Five cables in a row 26 mm wide leave the outside of a steered wheel's side plate and must be led over the tyre toward the steering axis, on a support that turns with the wheel. Take the side plate's outer face as zero and heights from the axle. The plate ends at height 84 and has M4 threads at height 70, 16 mm either side of the middle, with a 10 mm screw head between them at height 72. The tyre starts 20 mm inward, with a radius of 100 mm and 3 mm bevelled edges. The steering axis is 55 mm inward; a bearing round it leaves a radius of 57 mm free from height 102 to 126, where a hub narrows it to 51.5 mm. The cable clamp is 12 mm long, with M3 screws 17 mm either side. Only cable pull loads it; 200 a year.

A strip with one 45° bend does this: a foot on the side plate, then a ramp over the tyre's shoulder. It is cut from 3 mm S235, folded and tapped.

The foot runs from height 60 to 85, so the bend lies just above the plate's edge. Two 4.5 mm holes take the M4 screws, and an 11 mm hole between them clears the screw head, which would otherwise hold the foot off the plate.

The ramp is 44 mm long and passes the bevelled tyre edge with about 5.7 mm to spare. It ends about 31 mm inward and stays inside the bearing's free radius.

The width of 48 mm carries the clamp with its screws 34 mm apart. Their M3 threads are cut straight through the 3 mm sheet, 6 mm from the ramp's end, so the clamp sits at the very tip and the cables leave it freely.

The part in build123d (millimetres):

```python
"""Cable saddle. It leads the wheel's cables over the tyre, toward the steering axis.

Here x = 0 is the steering axis, with the side plate's outer face at x = -55, and z = 0 is the floor, 100 under the axle.
"""

import math
from build123d import *

WHEEL_D = 200
MOTOR_CHEEK_X = -55
HOUSING_PCD = 144
SADDLE_Z, SADDLE_T, SADDLE_W, SADDLE_RAMP, SADDLE_SCREW = (160, 185), 3, 48, 44, (16, 70)
CLAMP = (12, 42, 8)
CLAMP_SCREW = 17
SIDES = (-1, 1)
X = Vector(1, 0, 0)
Z = Vector(0, 0, 1)
DOWN = (Align.CENTER, Align.CENTER, Align.MAX)
CLEAR = {3: 3.4, 4: 4.5, 5: 5.5, 6: 6.6, 8: 9}
CAP_HEAD = {3: 5.5, 4: 7, 5: 8.5, 6: 10, 8: 13}


def sin(degrees):
    return math.sin(math.radians(degrees))


def cos(degrees):
    return math.cos(math.radians(degrees))


def at(point, z=Z, x=None):
    """A place: where a piece's origin lies, and which way its z and x point."""
    return Location(Plane(origin=point, x_dir=x, z_dir=z))


WHEEL_Z = WHEEL_D / 2


def inset(points, gaps):
    """An open outline moved to its left, each run by its own gap."""
    runs = [(Vector(a), (Vector(b) - Vector(a)).normalized()) for a, b in zip(points, points[1:])]
    runs = [(a + Z.cross(way) * gap, way) for (a, way), gap in zip(runs, gaps if isinstance(gaps, list) else [gaps] * len(runs))]
    corners = [a + u * ((b - a).cross(v).Z / u.cross(v).Z) for (a, u), (b, v) in zip(runs, runs[1:])]
    last, way = runs[-1]
    return [(p.X, p.Y) for p in (runs[0][0], *corners, last + way * (Vector(points[-1]) - last).dot(way))]


def folded(points, thickness, radius):
    """The section of a folded sheet: it lies to the left of the points, with one inside radius at every bend."""
    inner = inset(points, thickness)
    with BuildSketch(mode=Mode.PRIVATE) as section:
        Polygon(*points, *reversed(inner), align=None)
        for k in range(1, len(points) - 1):
            left = (Vector(points[k]) - Vector(points[k - 1])).cross(Vector(points[k + 1]) - Vector(points[k])).Z > 0
            for corner, r in zip((inner[k], points[k]) if left else (points[k], inner[k]), (radius, radius + thickness)):
                fillet(section.vertices().sort_by_distance((*corner, 0))[0], r)
    return section.sketch


def bore(diameter, depth):
    Cylinder(diameter / 2, depth, align=DOWN, mode=Mode.SUBTRACT)


RAMP = at((MOTOR_CHEEK_X, 0, SADDLE_Z[1]), (-1, 0, 1), (1, 0, 1)) * Pos(0, 0, SADDLE_T)  # the saddle's top at its bend; x points up the slope
CLAMP_PLACE = RAMP * Pos(SADDLE_RAMP - CLAMP[0] / 2, 0)

low, bend = SADDLE_Z
section = [(MOTOR_CHEEK_X, low), (MOTOR_CHEEK_X, bend), (MOTOR_CHEEK_X + SADDLE_RAMP * cos(45), bend + SADDLE_RAMP * sin(45))]
with BuildPart() as saddle:
    extrude(Plane.XZ * folded(section, SADDLE_T, SADDLE_T), SADDLE_W / 2, both=True)
    with Locations(*[at((MOTOR_CHEEK_X, s * SADDLE_SCREW[0], WHEEL_Z + SADDLE_SCREW[1]), X) for s in SIDES]):
        bore(CLEAR[4], SADDLE_T)
    with Locations(at((MOTOR_CHEEK_X, 0, WHEEL_Z + HOUSING_PCD / 2), X)):
        bore(CAP_HEAD[6] + 1, SADDLE_T)
    with Locations(*[CLAMP_PLACE * Pos(0, s * CLAMP_SCREW) for s in SIDES]):
        bore(3, SADDLE_T)  # M3

result = saddle.part
```
